Design the stop that a tilting rotary table's head meets when its platen comes upright. A fitter must be able to shift the stopping angle by about 20 minutes either way, to set the platen square, and then lock it.

What arrives is the end of a gear sector, 78 mm from the tilt axis, with a hollow of 15 mm radius, 1.5 mm deep, in it. The stop mounts in the fixed cheek, in a 22 mm hole through 13 mm of iron, 78.5 mm from the tilt axis. With the platen upright, that is 77.5 mm out along the sector's end face and 12.5 mm in front of it. Inside the cheek the hole has a flat seat 32 mm across. Measured inward from that seat, the sector occupies 4 to 37 mm.

On the outside there is a 36 mm opening for tools. A scale disc runs 12.3 mm from the cheek's outer face and is taken off for setting.

Someone cranking with full force, plus the weight leaning the same way, drives the sector in with about (980 + 170) N·m / 0.078 m = 14.7 kN. The inside is greased. Build rate: 40 a year.

Turning an eccentric gives the fine adjustment, and the fitter can do it from outside. The pin is turned from C45 bar with its head 0.5 mm off the shank's centre. At 78 mm radius 0.5 mm is 22 minutes. At mid-setting the throw points away from the tilt axis, so the head also moves inward as it turns, and bears on the side of the hollow. Turned 70° either way, it shifts the stop by 19 minutes one way and 25 the other.

The head is 28 mm across, so it nests in the sector's 15 mm radius hollow and does not meet an edge within those 70°. Turned further, it can ride on the hollow's edge. Swung round, it still clears the rim of its 32 mm seat by 1.5 mm. It is 16 mm long and overlaps the sector by 12 mm.

The ground 21.98 mm shank fits the hole. At the undercut beside the head it is 20.8 mm thick, and bending there is 14.7 kN × 11 mm / 883 mm³ = 183 N/mm² at mid-setting, about 60% of what C45 yields at. Turned 70°, the head bears on the hollow's side, and the load's line passes as near as 65.2 mm to the tilt axis. The load is then 1150 N·m / 0.0652 m = 17.6 kN and the bending 219 N/mm², about 72%.

The off-centre load tries to turn the pin with 14.7 kN × 0.5 mm = 7 N·m. A thin M16 nut, 8 mm high, clamps it against that, on a 3 mm washer that spans the hole. An ordinary nut would foul the disc. The threaded end has a screwdriver slot and stands 11.5 mm out, under the disc.

The model, in build123d:

```python
"""Stop pin. z = 0 is the cheek's outer face, on the shank's axis, and z points outward; the seat inside the cheek is at z = -13. The sector's hollowed end meets its eccentric head. With the scale off it is turned until the platen stands square, and its nut locks it."""

import math
from build123d import *

SNUG = 0.02  # locating play, off the shaft
COARSE = {4: 0.7, 5: 0.8, 6: 1, 8: 1.25, 10: 1.5, 12: 1.75, 16: 2}
RELIEF_PITCHES, UNDERCUT_W, UNDERCUT_DEPTH, UNDERCUT_R = 1.6, 2.5, 0.6, 0.5  # DIN 76 thread reliefs, DIN 509 grinding undercuts
DRIVER_SLOT_W, DRIVER_SLOT_DEPTH = 2, 2.5
RIGHT_CHEEK_T = 50
STOP_PIN_D = 22
STOP_HEAD_D = 28
STOP_HEAD_L = 16
STOP_THROW = 0.5
STOP_GRIP = 13
STOP_STUD_OUT = 11.5


def turn(*corners, mode=Mode.ADD):
    """Revolves a section of (radius, z) or (radius, z, corner radius) about z."""
    revolve(Plane.XZ * outline(*corners), Axis.Z, mode=mode)


def outline(*corners):
    """A face through (u, v) or (u, v, corner radius)."""
    with BuildSketch(mode=Mode.PRIVATE) as sketch:
        with BuildLine():
            Polyline([c[:2] for c in corners], close=True)
        make_face()
        for c in corners:
            if len(c) == 3:
                fillet(sketch.vertices().sort_by_distance((*c[:2], 0))[0], c[2])
    return sketch.sketch


def ring(outer, inner, z0, z1, edge=0.5):
    """A turned ring or, with no bore, a rod; its outer edges are broken."""
    r = outer / 2
    turn((inner / 2, z0), (r - edge, z0), (r, z0 + edge), (r, z1 - edge), (r - edge, z1), (inner / 2, z1))


def undercut(d, shoulder, side):
    """Run-out for the grinding wheel, on that side of a shoulder."""
    floor, over, ramp = d / 2 - UNDERCUT_DEPTH, d / 2 + UNDERCUT_DEPTH, UNDERCUT_DEPTH / math.tan(math.radians(20))
    turn((over, shoulder), (floor, shoulder, UNDERCUT_R), (floor, shoulder + side * (UNDERCUT_W - ramp)), (over, shoulder + side * (UNDERCUT_W + ramp)), mode=Mode.SUBTRACT)


def driver_slot(z):
    """Across the end face at z."""
    with Locations((0, 0, z)):
        Box(20 * DRIVER_SLOT_W, DRIVER_SLOT_W, 2 * DRIVER_SLOT_DEPTH, mode=Mode.SUBTRACT)


def stud(d, shoulder, tip):
    """A threaded end, relieved at its shoulder and chamfered at its tip."""
    step = math.copysign(COARSE[d], tip - shoulder)
    root, relief = d / 2 - 0.8 * COARSE[d], shoulder + RELIEF_PITCHES * step
    turn((0, shoulder), (root, shoulder), (root, relief), (d / 2, relief + 0.8 * step), (d / 2, tip - 0.8 * step), (root, tip), (0, tip))


def stop_pin_blank():
    with BuildPart(mode=Mode.PRIVATE) as blank:
        ring(STOP_HEAD_D + 4 * STOP_THROW, 0, -STOP_GRIP - STOP_HEAD_L, -STOP_GRIP, 0.3)
        ring(STOP_PIN_D - SNUG, 0, -STOP_GRIP - 1, -2)
        stud(16, -2, STOP_STUD_OUT)
        undercut(STOP_PIN_D, -STOP_GRIP, 1)
    return blank.part


with BuildPart() as pin:
    add(stop_pin_blank())
    with Locations((STOP_THROW, 0)):
        Cylinder(STOP_HEAD_D / 2, 2 * RIGHT_CHEEK_T, mode=Mode.INTERSECT)
    driver_slot(STOP_STUD_OUT)

result = pin.part
```
